A display aircraft has a three-bladed propeller, 136 mm across, behind the right half of its tailplane. Visitors spin it by hand. It turns anticlockwise seen from behind, and its blades should look set for pushing in fast cruise. Ten a year.

Distances run aft from the flat seat, along the axis. First comes a PTFE washer, 7 × 0.5 mm. A fixed brass bush of 2.94 mm passes through, with a 5 mm flange whose near face is at 6.7; the screw head behind it is 3.8 mm wide and ends at 9.5. The spinner's base, 12.6 mm wide, sits at 6.2, with a glue pocket of 8.4 mm, 4 deep. The bush must stay free of glue.

The fuselage's flank passes 75 mm from the axis, and the tailplane's edge is 6 mm ahead of the seat. Fingers will catch the blades.

Cruise blades stand steeply. I set them at 37 degrees near the hub and ease them to 22 at the tip, all turned the way that pushes. The widest part, 12.5 mm at a radius of 27, then comes within 1 mm of the level of the seat, still about 7 mm clear of the tailplane's edge.

With 68 mm of radius the tips pass the fuselage at 7 mm. The reamed 3 mm bore, which guides over 5.4 mm, lets them rock by only 0.06 / 5.4 × 68 = 0.8 mm.

PA12 lets a caught blade flex instead of breaking. It is sintered flat, which needs no mould for ten pieces a year, and the blades' trailing edges are kept at 0.8 mm; their leading edges are rounded and finer.

The hub ends 0.5 mm short of the bush's flange, so it turns freely once painted. A ring 3 mm high surrounds the flange; the spinner is bonded to the ring's outside, away from the bearing.

The model, in build123d:

```python
"""Pusher right."""

import math
from build123d import *

LEAD = 0.3  # lead-in chamfers
CHINE = 15  # the more a section's nose droops, the sharper it is; at this droop it is a wedge
PUSHER_BLADE = ((4, 5, 3.1, -14), (10, 5.5, 3.3, -30), (18, 9.5, 2.7, -37), (27, 12.5, 2.1, -34), (46, 10, 1.5, -28), (63, 6.5, 1.1, -23), (68, 4, 1, -22))
PUSHER_BLADES = 3
BLADE_Z = 4.2
BLADE_EDGE = 0.8
NECK_D, NECK_TOP, HUB_D, HUB_TOP = 7, 2.3, 12.6, 6.2
SPIGOT_D, SPIGOT_BORE, SPIGOT_H = 8, 5.8, 3  # the spinner is bonded outside this wall, which keeps the glue from the bearing
HUB_BORE = 3
WASHER_T = 0.5
DOWN = Rot(180, 0, 0)


def spaced(rows, count, crowd=0):
    """Rows at even steps (closer toward the ends, by `crowd`), on curves that pass through the given ones and never overshoot them."""
    steps = [math.dist(a[:4], b[:4]) for a, b in zip(rows, rows[1:])]
    rates = [[(v - u) / h for u, v in zip(a, b)] for a, b, h in zip(rows, rows[1:], steps)]
    slopes = [rates[0], *([2 * p * q / (p + q) if p * q > 0 else 0 for p, q in zip(a, b)] for a, b in zip(rates, rates[1:])), rates[-1]]
    out = []
    for i in range(count):
        u = i / (count - 1)
        s, k = sum(steps) * (u - crowd * math.sin(math.tau * u) / math.tau), 0
        while k < len(steps) - 1 and s > steps[k]:
            s, k = s - steps[k], k + 1
        t, h = s / steps[k], steps[k]
        ends = zip(rows[k], rows[k + 1], slopes[k], slopes[k + 1])
        out.append([a + t * t * (3 - 2 * t) * (b - a) + t * (1 - t) * h * ((1 - t) * p - t * q) for a, b, p, q in ends])
    return out


def foil_section(nose, aft, up, chord, thick, edge, droop=0):
    """A NACA four-digit section with a blunt trailing edge."""
    points = []
    for k in range(-10, 11):
        s = (1 - math.cos(k * math.pi / 10)) / 2
        t = s ** (1 + 0.8 * droop / CHINE)
        half = 5 * (thick - edge / 3) * (0.2969 * t**0.5 - 0.126 * t - 0.3516 * t**2 + 0.2843 * t**3 - 0.1036 * t**4) + edge * t / 2
        points.append(nose + aft * (chord * s) + up * (math.copysign(half, k) - droop * max(1 - 2 * s, 0) ** 2))
    run = [math.sin(k * math.pi / 24) for k in range(-10, 11)]
    return Face(Wire([Edge.make_spline(points, parameters=run), Edge.make_line(points[-1], points[0])]))


def socket(d, depth, clear=0.5):
    """A blind hole down from z = 0, with its lead-in."""
    r = d / 2
    with BuildPart() as hole:
        with BuildSketch(Plane.XZ):
            Polygon((0, -depth), (r, -depth), (r, -LEAD), (r + LEAD, 0), (r + LEAD, clear), (0, clear), align=None)
        revolve(axis=Axis.Z)
    return hole.part


rows = PUSHER_BLADE
blades = PUSHER_BLADES
hand = 1

sections = []
for radius, chord, thick, pitch in spaced(rows, 18):
    aft = Vector(0, -hand, 0).rotate(Axis.X, hand * pitch)
    up = Vector(0, 0, 1).rotate(Axis.X, hand * pitch)
    sections.append(foil_section(Vector(radius, 0, BLADE_Z) - aft * (0.45 * chord), aft, up, chord, thick, BLADE_EDGE))
with BuildPart() as blade:
    loft(sections)
with BuildPart() as rotor:
    with BuildSketch(Plane.XZ):
        Polygon((0, WASHER_T), (NECK_D / 2, WASHER_T), (NECK_D / 2, NECK_TOP), (HUB_D / 2, NECK_TOP), (HUB_D / 2, HUB_TOP), (SPIGOT_D / 2, HUB_TOP),
                (SPIGOT_D / 2, HUB_TOP + SPIGOT_H - LEAD), (SPIGOT_D / 2 - LEAD, HUB_TOP + SPIGOT_H), (0, HUB_TOP + SPIGOT_H), align=None)
    revolve(axis=Axis.Z)
    with PolarLocations(0, blades):
        add(blade.part)
    with Locations(Pos(0, 0, WASHER_T) * DOWN):
        add(socket(HUB_BORE, HUB_TOP + SPIGOT_H), mode=Mode.SUBTRACT)
    with Locations((0, 0, HUB_TOP + SPIGOT_H)):
        add(socket(SPIGOT_BORE, SPIGOT_H), mode=Mode.SUBTRACT)

result = rotor.part
```
